A robot's tool spindle has a ring-shaped motor under the slide's bottom plate. This part encloses it and also stops the elbow. Depths count down from the plate.

- The plate has a 50 mm centring bore, 3 deep. Four M5 screws come down through it on an 84 mm circle from 45°.
- The rotor's upper bearing, 47 × 7, lies at depth 4 to 11. Its shaft, 34 mm across, goes up through the plate.
- The motor's field ring, 116 × 22, starts at depth 23, with a brush ring of 109 × 6 on top. Four M3 screws on a 104 mm circle from 30° hold both from below.
- A cover closes the motor at depth 51 with six M4 on 127.
- The motor's lead goes up at x −29, y −42, already wired to a receptacle 11 mm across.
- With the elbow folded to 145°, a fixed collar of radius 139 stands 215 mm away, axis to axis, at ±101°. Two polyurethane bumpers, 16 across and 13 long with M4 studs, must meet it first. Estimated blow: 8 kN.
- Two a year.

Bearing and field ring have to share one axis, so the housing is turned from 6061-T6 bar with its bores of 116, 110 and 47 mm stepped from the open end. They can be cut in one clamping.

At 138 mm outside, the wall round the field is 11 mm, and the cover's M4 threads stand in its middle. The top wall is 11 mm too and holds the M5 and M3 threads.

Radius 69 leaves 215 − 139 − 69 = 7 mm to the collar, too little for a 13 mm bumper on the surface. The upper 19 mm are therefore turned down to 128 mm, with a flat for each bumper at radius 62.9. The bumpers then stand out 7 mm beyond the body. Their threads run into the edge of the top wall, where there is solid metal.

A 12 mm hole passes the motor's lead with its receptacle.

The model, in OpenSCAD:

```openscad
// Spindle housing.

$fn = 96;
EPS = 0.01;

PITCH = [[3, 0.5], [4, 0.7], [5, 0.8], [6, 1], [8, 1.25], [10, 1.5]];
TAP_DRILL = [[3, 2.5], [4, 3.3], [5, 4.2], [6, 5], [8, 6.8], [10, 8.5]];
THREAD_DEPTH = [[3, 8], [4, 12], [5, 13], [6, 14], [8, 15], [10, 20]];
PILOT_PLAY = 0.05;
LEAD_IN = 0.5;
EDGE = 1;
PILOT_D = 50;
PILOT_H = 2.5;
HUB_BEARING = [35, 47, 7];
DRUM_D = 138;
DRUM_NECK_D = 128;
DRUM_H = 59;
DRUM_STEP = 19;
DRUM_WALL = 11;
DRUM_ROOM_D = 110;
DRUM_PCD = 84;
DRUM_WAY = 42;
BEARING_LIP = 4;
LID_T = 8;
LID_PCD = 127;
LID_SCREWS = 6;
FIELD_D = 116;
FIELD_Z = -23;
BRUSH_H = 6;
FIELD_PCD = 104;
FIELD_START = 30;
DRUM_LEAD = [-29, -42];  // the receptacle passes on its lead
DRUM_LEAD_D = 12;
BUMPER_D = 16;
BUMPER_STUD = [4, 6];
BUMPER_THREAD = 7.5;
BUMPER_R = 62.9;
BUMPER_Z = -9;
BUMPER_ANGLE = 101;
LID_Z = LID_T - DRUM_H;

module bolt_circle(pcd, count, start = 0)
    for (k = [0 : count - 1])
        rotate(start + 360 * k / count)
            translate([pcd / 2, 0, 0])
                children();

function rz(p) = [p[0], p[1]];

function toward(a, b, size) = a + (b - a) * size / norm(b - a);

// A closed (r, z) profile, with a chamfer at each corner that is given as (r, z, chamfer).
function broken(profile) =
    let (n = len(profile))
    [for (k = [0 : n - 1])
        let (p = profile[k])
        each len(p) == 2
            ? [p]
            : [for (other = [profile[(k + n - 1) % n], profile[(k + 1) % n]])
                toward(rz(p), rz(other), p[2])]];

module drill(d, depth, point = false)
    rotate_extrude()
        polygon([
            [0, EPS],
            [d / 2, EPS],
            [d / 2, -depth],
            [0, -depth - (point ? 0.3 * d : 0)]
        ]);

// Blind threads, drilled three pitches deeper.
module tap(size, depth) {
    drill(lookup(size, TAP_DRILL), depth + 3 * lookup(size, PITCH), point = true);
    drill(size, depth);
}

module drum() {
    pilot = (PILOT_D - PILOT_PLAY) / 2;
    bearing = HUB_BEARING[1] / 2;
    rotate_extrude($fn = 240)
        polygon(broken([
            [DRUM_WAY / 2, PILOT_H, LEAD_IN],
            [pilot, PILOT_H, LEAD_IN],
            [pilot, 0],
            [DRUM_NECK_D / 2, 0, LEAD_IN],
            [DRUM_NECK_D / 2, -DRUM_STEP],
            [DRUM_D / 2, -DRUM_STEP, EDGE],
            [DRUM_D / 2, LID_Z, LEAD_IN],
            [FIELD_D / 2, LID_Z, LEAD_IN],
            [FIELD_D / 2, FIELD_Z],
            [DRUM_ROOM_D / 2, FIELD_Z],
            [DRUM_ROOM_D / 2, -DRUM_WALL],
            [bearing, -DRUM_WALL, LEAD_IN],
            [bearing, -BEARING_LIP],
            [DRUM_WAY / 2, -BEARING_LIP]
        ]));
}

module bumper_seats()
    for (s = [1, -1])
        rotate(s * BUMPER_ANGLE)
            translate([BUMPER_R, 0, BUMPER_Z])
                rotate([0, 90, 0])
                    children();

difference() {
    drum();
    bolt_circle(DRUM_PCD, 4, 45)
        drill(5, DRUM_WALL + EPS);
    bolt_circle(FIELD_PCD, 4, FIELD_START)
        drill(3, DRUM_WALL + EPS);
    translate(DRUM_LEAD)
        drill(DRUM_LEAD_D, -FIELD_Z - BRUSH_H);
    bumper_seats() {
        cylinder(d = BUMPER_D + 1, h = DRUM_D - DRUM_NECK_D);
        tap(BUMPER_STUD[0], BUMPER_THREAD);
    }
    translate([0, 0, LID_Z])
        bolt_circle(LID_PCD, LID_SCREWS)
            rotate([180, 0, 0])
                tap(4, lookup(4, THREAD_DEPTH));
}
```
